This frame carries the right-hand running gear of a tracked pool cleaner on the hull's flat side. Places are (forward of mid-wheelbase, above the floor) in mm; depth runs outward from the hull.

- Axles at (165, 75) and (−165, 42): 12 mm hexagons from depth 5.7, tapped M5 inside. Wheel hubs start at 16.4.
- Flanged bushes, 18 mm outside, flange 24 × 1 facing depth 5.7: pinion (120, 75), 5 long; brush (204, 43), 12 long.
- Idle gear at (208.9, 65), on a sleeve 8 × 10 × 9 from depth 5.5, kept on by a 3.5 mm screw. It and the gears of the pinion and the brush are 25.5 across, at depth 6 to 14.
- Hull bosses, 7.6 across, 10 long, bored for 3.5 mm screws: (−128, 45), (−30, 60), (30, 48), (88, 95), (128, 44).
- Track beyond depth 3.5: tooth tips at least 65 mm from the front axle, 32 from the rear; guide rib from depth 21.
- Brush drum, 58 across, ends at depth −10.5.
- Round the brush the hull is cut away to 48 mm from the axis. Along the plate's front edge, from (158, 135) round to (225, 77), the hull stays at least 8 mm clear of the plate.
- Scar of a moulding gate on the hull at (−20, 92): keep 22 × 10 clear, 0.7 deep.

A wheel loads its axle with 95 N at depth 32. Sun, chlorine, salt. 30,000 a year.

All the axes must sit in one piece, or the gears lose their centre distances. I mould it in ASA, which stands the sun, as a 2.5 mm plate with an upright rim. The rim follows the track at least 1 mm inside its tooth tips and ends at depth 20.5, just short of the guide rib. It is open for about 23 mm at the brush, whose gear would foul it.

Each axle sits in a hexagonal socket 10.5 mm deep, so it can't turn. An M5 screw from the hull side holds it. The socket's boss is 18.5 mm across, with six gussets. At its root 95 N × 29.5 mm gives about 5 MPa in the boss. The 2.5 mm plate round it is the weak spot: with half of that moment bending the plate, 2800 / (2π × 9.25) × 6 / 2.5² gives about 46 MPa at the boss, close to where ASA yields. The gussets carry the moment out to 24 mm from the axis, where about 18 MPa is left, so they must stay.

The plate runs on under the track to the brush. There a 58 mm guard ring reaches in to depth −9.5, 1 mm from the drum, and shields the bearing from hair. An 8 mm post carries the gear's sleeve.

Pockets on the inner face slip over the five hull bosses and locate the frame. The screws go in from outside.

CAD program (build123d, mm):

```python
"""Right frame."""

from functools import cache
from math import acos, atan2, cos, degrees, hypot, pi, radians, sin, tan
from build123d import *

SIDES = (1, -1)  # left, right
WALL = 2.5
DRAFT = 1.0
LEAST_DRAFT = 0.6
COVE = WALL / 2  # in the corner where two moulded walls meet
FAR = 400
PILOT = {2.2: 1.7, 2.9: 2.3, 3.5: 2.8}  # for thread-forming screws


def polar(radius, angle, centre=(0, 0)):
    return (centre[0] + radius * cos(radians(angle)), centre[1] + radius * sin(radians(angle)))


def bearing(a, b):
    return degrees(atan2(b[1] - a[1], b[0] - a[0]))


HALF_WIDTH = 163
FRONT_AXLE = (165, 75)
REAR_AXLE = (-165, 42)
AXLE_SPAN = hypot(FRONT_AXLE[0] - REAR_AXLE[0], FRONT_AXLE[1] - REAR_AXLE[1])
AXLE_LINE = bearing(REAR_AXLE, FRONT_AXLE)
STEP_DOWN = FRONT_AXLE[1] - REAR_AXLE[1]  # every radius is so much less at the idler
GUIDE_SPAN = (21, 24)
AXLE_SPAN_ACROSS = (5.7, 38)
AXLE_HEX = 12
SOCKET_TOP = 16.2
FRAME_R = 64
FRAME_BEAD_R, FRAME_BEAD_ANGLES, FRAME_BEAD = 60.5, (2, 96), (3.6, 1.4)  # on the inner face, round the drive wheel
FRAME_SCREWS = [(-128, 45), (-30, 60), (30, 48), (88, 95), (128, 44)]  # from outside, so that a brush is changed with the body shut
FRAME_BOSS = (7.6, 10)
BODY_GATE_X, BODY_GATE_POCKET = -20, (22, 10, 0.7)  # the frame clears the scar of the body's gate
MODULE = 1.5
RING_TEETH, SMALL_TEETH = 45, 15
GEAR_SPAN = (6, 14)
RING_CENTRES = MODULE * (RING_TEETH + SMALL_TEETH) / 2
SMALL_CENTRES = MODULE * SMALL_TEETH
GEAR_SLEEVE, GEAR_SLEEVE_AT = (8, 10, 9), 5.5  # steel, on the intermediate gear's post
BUSH_D = 18
BUSH_FLANGE = (24, 1)
THRUST = GEAR_SPAN[0] - 0.3
BRUSH_AXIS = (204, 43)
BRUSH_SPAN = (2.5, 152.5)
POD_R = 29
MOTOR_AXIS = (FRONT_AXLE[0] - RING_CENTRES, FRONT_AXLE[1])
BRUSH_REACH = hypot(BRUSH_AXIS[0] - FRONT_AXLE[0], BRUSH_AXIS[1] - FRONT_AXLE[1])
BETWEEN_ANGLE = bearing(FRONT_AXLE, BRUSH_AXIS) + degrees(acos((RING_CENTRES**2 + BRUSH_REACH**2 - SMALL_CENTRES**2) / (2 * RING_CENTRES * BRUSH_REACH)))
BETWEEN_AXIS = polar(RING_CENTRES, BETWEEN_ANGLE, FRONT_AXLE)
CLIMB = 11
SEAM_Z = 95  # between chassis and body, at x = 0


def outline(corners, inset=0.0):
    """A closed wire through corners (u, v) or (u, v, radius), moved inward by inset."""
    points = [Vector(c[0], c[1]) for c in corners]
    sense = 1 if sum(a.cross(b).Z for a, b in zip(points, points[1:] + points[:1])) > 0 else -1
    bends = []
    for k, corner in enumerate(corners):
        come, go = (points[k] - points[k - 1]).normalized(), (points[(k + 1) % len(points)] - points[k]).normalized()
        turn = atan2(come.cross(go).Z, come.dot(go))
        inward = Vector(-(come + go).Y, (come + go).X).normalized() * sense
        tip = points[k] + inward * (inset / cos(turn / 2))
        convex = 1 if turn * sense > 0 else -1
        if len(corner) > 2:
            radius = max(corner[2] - convex * inset, 0.3)
            leg = radius * abs(tan(turn / 2))
            bends.append((tip - come * leg, tip + inward * (convex * radius * (1 / cos(turn / 2) - 1)), tip + go * leg))
        else:
            bends.append((tip,))
    edges = []
    for bend, following in zip(bends, bends[1:] + bends[:1]):
        if len(bend) > 1:
            edges.append(Edge.make_three_point_arc(*bend))
        if (following[0] - bend[-1]).length > 1e-6:
            edges.append(Edge.make_line(bend[-1], following[0]))
    return Wire(edges)


def oblong(length, width, radius=0, at=(0, 0)):
    """Corners of a rectangle; a radius of half its width makes it a slot."""
    return [(at[0] + u * length / 2, at[1] + v * width / 2, *([radius] if radius else [])) for u, v in ((-1, -1), (1, -1), (1, 1), (-1, 1))]


def tapered(first, second, start, end, plane=Plane.XY):
    return Solid.make_loft([first.moved(plane.offset(start).location), second.moved(plane.offset(end).location)], ruled=True)


def prism(corners, start, end, draft=0.0, inset=0.0, plane=Plane.XY):
    """An outline drawn out from start to end along the plane's normal, narrowing by its draft."""
    if draft:
        return tapered(outline(corners, inset), outline(corners, inset + abs(end - start) * tan(radians(draft))), start, end, plane)
    return Solid.extrude(Face(outline(corners, inset)).moved(plane.offset(start).location), plane.z_dir * (end - start))


def across(corners, y0=-FAR / 2, y1=FAR / 2, draft=0.0, inset=0.0):
    """A side view, in (x, z), drawn out from y0 to y1."""
    return prism(corners, -y0, -y1, draft, inset, Plane.XZ)


def rod(diameter, start, end, at=(0, 0), draft=0.0, plane=Plane.XY):
    """A round boss or hole from start to end along the plane's normal, narrowing by its draft."""
    base = Plane(plane.from_local_coords((*at, start)), x_dir=plane.x_dir, z_dir=plane.z_dir * (1 if end > start else -1))
    if draft:
        return Solid.make_cone(diameter / 2, diameter / 2 - abs(end - start) * tan(radians(draft)), abs(end - start), base)
    return Solid.make_cylinder(diameter / 2, abs(end - start), base)


def rib(a, b, root, top, thick=1.6):
    """A drafted rib from point a to point b."""
    way = bearing(a, b)
    return prism([polar(thick / 2, way + turn, p) for p, turn in ((a, 90), (a, -90), (b, -90), (b, 90))], root, top, LEAST_DRAFT)


def ring_of(shape, count):
    return [shape.rotate(Axis.Z, 360 * k / count) for k in range(count)]


def creases(form, where=None, inward=False):
    """The edges at which a form's faces meet at an angle: those that stand out, or those that lie in."""
    beside, found = {}, []
    for face in form.faces():
        for edge in face.edges():
            beside.setdefault(edge, []).append(face)
    for edge, faces in beside.items():
        if where is None or where(edge):
            middle = edge.center()
            first, second = faces[0].normal_at(middle), faces[-1].normal_at(middle)
            if first.get_angle(second) > 30 and form.solid().is_inside(middle + (first - second).normalized() * 0.1) == inward:
                found.append(edge)
    return found


def seam_z(x, level=SEAM_Z):
    return level + x * tan(radians(CLIMB))


def teardrop(radius, inset=0.0):
    """The outline round both axles, with that radius at the drive wheel: origin there, the idler along -x."""
    big, small, lean = radius - inset, radius - inset - STEP_DOWN, 90 + AXLE_LINE
    rear = (-AXLE_SPAN, 0)
    return Wire([
        Edge.make_three_point_arc(polar(big, -lean), (big, 0), polar(big, lean)),
        Edge.make_line(polar(big, lean), polar(small, lean, rear)),
        Edge.make_three_point_arc(polar(small, lean, rear), polar(small, 180, rear), polar(small, -lean, rear)),
        Edge.make_line(polar(small, -lean, rear), polar(big, -lean)),
    ])


def teardrop_solid(first, second, start, end):
    if first == second:
        return Solid.extrude(Face(teardrop(first)).moved(Location((0, 0, start))), (0, 0, end - start))
    return tapered(teardrop(first), teardrop(second), start, end)


def hexagon(across_flats):
    return [polar(across_flats / 2 / cos(pi / 6), 60 * k) for k in range(6)]


CORE_SPAN = (BRUSH_SPAN[0] - HALF_WIDTH, BRUSH_SPAN[1] - HALF_WIDTH)


def frame_pockets():
    """For the body's gate, the heads of the axles' screws, and the chassis' bosses."""
    scar = prism(oblong(*BODY_GATE_POCKET[:2], 3, (BODY_GATE_X, seam_z(BODY_GATE_X) + 1)), 0, BODY_GATE_POCKET[2], 30)
    return [scar] + [rod(11.4, 0, AXLE_SPAN_ACROSS[0] - WALL, at, DRAFT) for at in (FRONT_AXLE, REAR_AXLE)] + [rod(FRAME_BOSS[0] + 0.5, 0, FRAME_BOSS[1], at, DRAFT) for at in FRAME_SCREWS]


@cache
def make_right_frame():
    """Drawn in the side view (x, z of the robot); z is outward."""
    lay = Location((*FRONT_AXLE, 0), (0, 0, AXLE_LINE))
    wall_top = GUIDE_SPAN[0] - 0.5
    lean = wall_top * tan(radians(DRAFT))
    with BuildPart() as frame:
        add([teardrop_solid(FRAME_R, FRAME_R - lean, 0, wall_top).moved(lay), rod(2 * POD_R, 0, WALL, BRUSH_AXIS)])
        room = teardrop_solid(FRAME_R - 2.8, FRAME_R - 2.8 + lean, WALL, wall_top).moved(lay)
        add([room, rod(32, WALL, wall_top + 1, BRUSH_AXIS, -DRAFT)], mode=Mode.SUBTRACT)
        # the guard ring and the bearing for the brush
        pod_end = CORE_SPAN[1] + 1
        add([rod(2 * POD_R, 0, pod_end, BRUSH_AXIS, DRAFT) - rod(2 * POD_R - 5, 0, pod_end - 1, BRUSH_AXIS, -DRAFT), rod(BUSH_D + 5, 0, pod_end, BRUSH_AXIS, DRAFT)])
        fillet(creases(frame.part, lambda edge: round(edge.center().Z, 1) in (0, WALL), inward=True), COVE)
        width, height = FRAME_BEAD
        bead = Face(outline([(FRAME_BEAD_R - width / 2, 0), (FRAME_BEAD_R + width / 2, 0), (FRAME_BEAD_R + width / 4, -height, 0.9), (FRAME_BEAD_R - width / 4, -height, 0.9)]))
        first, last = FRAME_BEAD_ANGLES
        add(Solid.revolve(bead.moved(Plane.XZ.location), last - first, Axis.Z).moved(Location((*FRONT_AXLE, 0), (0, 0, first))))
        # axle sockets with their gussets, gear bosses, screw bosses and ribs
        bosses = [rod(BUSH_D + 5.4, WALL, THRUST - BUSH_FLANGE[1], at, DRAFT) for at in (BRUSH_AXIS, MOTOR_AXIS)] + [rod(13.5, WALL, GEAR_SLEEVE_AT, BETWEEN_AXIS, DRAFT)]
        bosses += [rod(GEAR_SLEEVE[0], GEAR_SLEEVE_AT, GEAR_SLEEVE_AT + GEAR_SLEEVE[2] - 0.1, BETWEEN_AXIS, LEAST_DRAFT), *(rod(FRAME_BOSS[0] + 4.6, WALL, FRAME_BOSS[1] + WALL, at, DRAFT) for at in FRAME_SCREWS)]
        gusset = across([(7, 1), (24, 1), (24, 3.5), (7, SOCKET_TOP - 4)], -2, 2) & rib((6, 0), (25, 0), 1, SOCKET_TOP, 1.8)
        for at in (FRONT_AXLE, REAR_AXLE):
            bosses += [rod(18.5, WALL, SOCKET_TOP, at, DRAFT), *(g.rotate(Axis.Z, 15).moved(Location((*at, 0))) for g in ring_of(gusset, 6))]
        for x in (-100, -50, 0, 55):
            rise = FRAME_R - STEP_DOWN * (FRONT_AXLE[0] - x) / (FRONT_AXLE[0] - REAR_AXLE[0])
            bosses.append(rib((x, FRONT_AXLE[1] - FRAME_R + 1.5), (x, FRONT_AXLE[1] - FRAME_R + 2 * rise), 1, 12, 1.7) & teardrop_solid(FRAME_R - 1.5, FRAME_R - 1.5, 0, 20).moved(lay))
        add(bosses)
        holes = [rod(BUSH_D - 0.1, 0, side * 20, BRUSH_AXIS, -LEAST_DRAFT) for side in SIDES] + [rod(BUSH_D - 0.1, 0, 20, MOTOR_AXIS, -LEAST_DRAFT)]
        holes += [rod(PILOT[3.5], -1, 20, BETWEEN_AXIS), *(rod(4.2, 1, 20, at) for at in FRAME_SCREWS)]
        for at in (FRONT_AXLE, REAR_AXLE):
            holes += [prism(hexagon(AXLE_HEX), AXLE_SPAN_ACROSS[0], 20, -0.5).moved(Location((*at, 0))), rod(5.3, 0, 10, at)]
        add([*holes, *frame_pockets()], mode=Mode.SUBTRACT)
    return frame.part


result = make_right_frame()
```
